Steam from an oven flue must leave only through ten slots in a stainless trim, and not spread under the rest of it. Taking the centre of the flue's top end as datum, the 30 mm flue comes up vertically. The trim's front wall is 17 mm in front, the back panel 20 mm behind, and the trim's sloping underside rises from 16 mm above at the front to 34 mm above at the back. The slots are 10 mm wide at 20 mm pitch, centred on the flue; the back panel has 4.5 mm holes 70 mm to each side and 18 mm below the datum, and 3,000 pieces are wanted a year.

Front, back and roof exist already, so I need only a floor and two ends. One piece of 1 mm stainless 430 gives all three, laser-cut and folded. It resists wet steam and needs no coating.

The ends stand 200 mm apart. That puts each in the middle of the 10 mm land beyond the last slot, so exactly ten slots are enclosed. Their top edges follow the trim's slope about 0.5 mm below it, close enough to hold the steam back while the trim still drops on freely. The floor has a 30.4 mm hole, 0.2 mm clear round the flue, and lies 4 mm below the flue's end.

At the rear the floor turns down into a flange 23 mm high. It lies against the back panel and has 3.2 mm pilot holes for 4.2 mm tapping screws driven from behind.

CAD program (FreeCAD, mm):

```python
"""Flue box. Closes the rear trim from below round the flue, so that the steam leaves by the slots above it.
The centre of the flue's top end lies at (150, 625, 920); x runs along the trim, y to the back and z up."""

import FreeCAD as App
import Part
from FreeCAD import Vector

T = 1  # sheet; inside bend radii equal the thickness
RELIEF, SEAM = 2.5, 0.2  # set-back of a flange at a corner; gap between the ends and the back panel
TOP = 914
BACK = 647
TRIM_Y, TRIM_LOW, TRIM_HIGH = 607, 937, 956
TRIM_PITCH = 20
PILOT = 3.2
FLUE_X = 150
FLUE_Y = 625
FLUE_D = 30
FLUE_BOX = 10 * TRIM_PITCH
HANDS = (-1, 1)

near, far, floor, (left, right) = TRIM_Y + 1.5, BACK - 2 * T, TOP + 1, (FLUE_X + s * FLUE_BOX / 2 for s in HANDS)


def round_sides(box, radius):
    """Fillet the two bottom edges along y."""
    middle = box.BoundBox.Center
    edges = [e for e in box.Edges if e.BoundBox.YLength > 1 and e.BoundBox.ZMax < middle.z]
    return box.makeFillet(radius, edges)


def round_back(box, radius):
    """Fillet the top back edge along x."""
    middle = box.BoundBox.Center
    edges = [
        e for e in box.Edges
        if e.BoundBox.XLength > 1 and e.BoundBox.YMin > middle.y and e.BoundBox.ZMin > middle.z
    ]
    return box.makeFillet(radius, edges)


# floor with its bends up to the sides
depth = far - RELIEF - near
inside = round_sides(Part.makeBox(FLUE_BOX - 2 * T, depth, RELIEF - T, Vector(left + T, near, floor + T)), T)
tray = round_sides(Part.makeBox(FLUE_BOX, depth, RELIEF, Vector(left, near, floor)), 2 * T).cut(inside)

# floor with its bend down to the back flange
width = FLUE_BOX - 2 * RELIEF
corner = Vector(left + RELIEF, near, floor - 22)
below = round_back(Part.makeBox(width, far - T - near, 22, corner), T)
flange = round_back(Part.makeBox(width, far - near, 22 + T, corner), 2 * T).cut(below)

part = tray.fuse(flange)

# sides
for x in (left, right - T):
    outline = Part.makePolygon([
        Vector(x, near, floor + RELIEF),
        Vector(x, far - SEAM, floor + RELIEF),
        Vector(x, far - SEAM, TRIM_HIGH - 2.6),
        Vector(x, near, TRIM_LOW - 0.9),
        Vector(x, near, floor + RELIEF),
    ])
    side = Part.Face(outline).extrude(Vector(T, 0, 0))
    part = part.fuse(side)

part = part.removeSplitter()

# flue and screw holes
flue = Part.makeCylinder((FLUE_D + 0.4) / 2, T, Vector(FLUE_X, FLUE_Y, floor))
screws = [
    Part.makeCylinder(PILOT / 2, T, Vector(FLUE_X + s * (FLUE_BOX - 60) / 2, far, TOP - 12), Vector(0, -1, 0))
    for s in HANDS
]

result = part.cut([flue] + screws).removeSplitter()
Part.show(result)
```
